For the tilting head of a classroom robot: a plate that carries an ultrasonic module on end, facing forward.

- Datum: centre of the module, on the head's centreline.
- Module: board 20.4 x 45.4 x 1.6 mm, behind the plate. Two cans, 16 mm across and 10 mm high, 13 mm above and below centre, must look out. A crystal, 3.4 x 10 mm and 2.8 mm high, stands on the same face, 7.4 mm to one side.
- Module holes: ±8.6 mm across, ±21 mm up and down, for 1.4 x 4.5 mm tapping screws from behind.
- Head cheeks: 5 mm thick, held apart by 35 mm spacers, each with a slot 12.1 x 3.1 mm at centre height.
- Above, the camera's plate begins 25.7 mm up. Below, 25 mm are free.
- Load: the module's 8.5 g and knocks from pupils.
- 3,000 a year.

The cheeks' slots ask for 3 mm sheet, and the module weighs next to nothing, so this is laser-cut 3 mm acrylic. The thickness suits the screws too: 4.5 mm less the 1.6 mm board leaves 2.9 mm of thread, which does not come out at the front.

The board lies flat against the back. The cans pass through 16.5 mm holes and stand 7 mm proud, so the plate does not shade their beam. The crystal is on the same face and would hold the board off, so it gets a slot of 4.2 x 11 mm. Four 1.1 mm pilot holes take the screws.

The plate is 35.2 mm wide, 0.2 mm more than the spacers, so the cheeks clamp it when their screws are tightened. One 12 mm tab on each side locates it. At 48.5 mm high it covers the whole board and stops 1.5 mm under the camera's plate.

The part in OpenSCAD (millimetres):

```openscad
// Sonar plate. x runs to the robot's left, y up, and z forward from the plate's back; the module's centre lies at x = 0, y = 44.

$fn = 96;

// the two gauges of acrylic
THIN = 3;
THICK = 5;
LEAD_IN = 0.8;  // at the tip of each tab
NIP = 0.2;  // cross plates are so much wider than the standoffs beside them, so that the screws clamp them
PILOT = 1.1;  // for the 1.4 tapping screws of the modules
HEAD_POST_L = 35;
HEAD_IN = (HEAD_POST_L + NIP) / 2;
SONAR_PLATE_Z = [19.7, 68.2];
SONAR_Z = 44;
SONAR_TAB = 12;
CAN_D = 16;
CAN_PITCH = 26;
CRYSTAL_X = -7.4;
SONAR_HOLES = [for (x = [-8.6, 8.6], z = [-21, 21]) [x, z]];
SIDES = [-1, 1];  // right, left
eps = 0.01;

module box(x0, x1, y0, y1) {
    translate([x0, y0]) square([x1 - x0, y1 - y0]);
}

module holes(d, places) {
    for (p = places) translate(p) circle(d = d);
}

// Upright, between the outermost points of its round ends.
module slot(length, width) {
    hull()
        for (s = [-1, 1])
            translate([0, s * (length - width) / 2]) circle(d = width);
}

// From an edge outward.
module tab(at, angle, width, length) {
    translate(at) rotate(angle)
        polygon([
            [-eps, -width / 2],
            [length - LEAD_IN, -width / 2],
            [length, -width / 2 + LEAD_IN],
            [length, width / 2 - LEAD_IN],
            [length - LEAD_IN, width / 2],
            [-eps, width / 2]
        ]);
}

// Of a cross plate, into the cheeks at both sides.
module side_tabs(half_width, y, width, length) {
    for (s = SIDES)
        tab([s * half_width, y], 90 - 90 * s, width, length);
}

module plate() {
    linear_extrude(THIN)
        difference() {
            union() {
                box(-HEAD_IN, HEAD_IN, SONAR_PLATE_Z[0], SONAR_PLATE_Z[1]);
                side_tabs(HEAD_IN, SONAR_Z, SONAR_TAB, THICK);
            }
            translate([0, SONAR_Z]) {
                holes(CAN_D + 0.5, [[0, -CAN_PITCH / 2], [0, CAN_PITCH / 2]]);
                translate([CRYSTAL_X, 0]) slot(11, 4.2);
                holes(PILOT, SONAR_HOLES);
            }
        }
}

plate();
```
